A child switches a toy aircraft on by pushing a button in its belly. Measure upward from the belly's outer face: the skin is 0.7 mm thick with a 4.9 mm hole, and on the same axis a latching switch hangs from a board above. Its 2.5 mm round stem ends at 4.8 mm, its body begins at 9.4 mm, and it travels 1.5 mm upward. The button is fitted to the stem before the board is lowered in from above, and must not be pulled out through the skin. It has to work with the thumb alone, up to 20 N. 100,000 a year.

The switch moves 1.5 mm, so the button stands 1.8 mm proud and is still 0.3 mm proud when fully in. At 4.4 mm across it has 0.25 mm of air all round in the hole.

It grips the stem by a 2.46 mm bore, 2.8 mm deep. The light press suits ABS, which would crack under a heavy one. The bore ends on a shoulder, so a push goes straight into the stem's end and doesn't work the press fit. Below the shoulder it is cored out, down to a 1.1 mm face.

A 6.2 mm flange lies just inside the skin and can't follow the button out. The top ends 0.3 mm short of the switch body at full travel. All of it is a body of revolution, injection moulded and parted at the flange, with no slides.

The model, in FreeCAD:

```python
"""Power button. Its flange keeps it behind the belly's skin.

z = 0 is the face that the thumb pushes, 1.8 mm below the belly's outer face when the button is out; +z points up to the switch.
"""

import FreeCAD as App
import Part
from FreeCAD import Vector

LIGHT_PRESS = 0.04
STEM_D = 2.5
BUTTON_D, BUTTON_LONG, BUTTON_GRIP, BUTTON_FLANGE = 4.4, 9.4, 2.8, (6.2, 2.9, 3.9)  # flange: diameter, from, to

bore, (flange_d, low, high) = (STEM_D - LIGHT_PRESS) / 2, BUTTON_FLANGE
points = [(0, 0), (BUTTON_D / 2 - 0.5, 0), (BUTTON_D / 2 - 0.04, 0.4), (BUTTON_D / 2, low), (flange_d / 2, low), (flange_d / 2, high), (BUTTON_D / 2 + 0.12, high), (BUTTON_D / 2 + 0.05, BUTTON_LONG),
          (bore + 0.05, BUTTON_LONG), (bore, BUTTON_LONG - 0.3), (bore, BUTTON_LONG - BUTTON_GRIP),
          (bore - 0.25, BUTTON_LONG - BUTTON_GRIP), (bore - 0.32, 1.1), (0, 1.1)]
profile = Part.Face(Part.makePolygon([Vector(x, 0, z) for x, z in points + points[:1]]))
part = profile.revolve(Vector(0, 0, 0), Vector(0, 0, 1), 360)

result = part
Part.show(result)
```
